On a crankshaft's 14 mm journal, a tapered bearing's inner ring stands 1 mm from the shoulder of an eccentric. The part that fills this space also has to keep a roller cage on the eccentric. The cage's body reaches from 22.4 to 27.8 mm diameter, and its centre lies 1 mm off the journal's. Around the cage lies an orbiting disc with a 29 mm bore on that same offset centre, which the part mustn't catch. It turns with the crank at 600 rpm in grease, and the bearing's position depends on it. There are four in a reducer, so 12,000 a year.

A flat ring is enough, if its outside is right. At 26 mm, and centred, it covers the cage by 0.8 mm on the side where the offset takes the cage furthest away; shifted, still by 0.7 mm. Toward the disc's bore it has 14.5 - 1 - 13 = 0.5 mm of room when centred. The fillet in the journal's corner, 14.8 mm across, leaves the 15 mm hole only 0.1 mm to shift, so it still doesn't pass the bore's edge.

The cage rubs on it and the bearing is set against it, so it has to be hard and parallel. I blank it from hardened spring steel strip of 1.21 mm, then grind both faces to 1 mm. Grinding also removes the blanking burr. At 12,000 a year a simple blanking tool pays, and the plain ring has no wrong way round.

CAD program (FreeCAD, mm):

```python
"""Thrust washer."""

import FreeCAD as App
import Part
from FreeCAD import Vector

WASHER_BORE, WASHER_OD, WASHER_T = 15, 26, 1  # it keeps the roller cage in, and stays clear of the orbiting disc


def band(bore, outside, z, width):
    """A plain ring or groove."""
    base = Vector(0, 0, z)
    return Part.makeCylinder(outside / 2, width, base).cut(Part.makeCylinder(bore / 2, width, base))


washer = band(WASHER_BORE, WASHER_OD, 0, WASHER_T)

result = washer
Part.show(result)
```
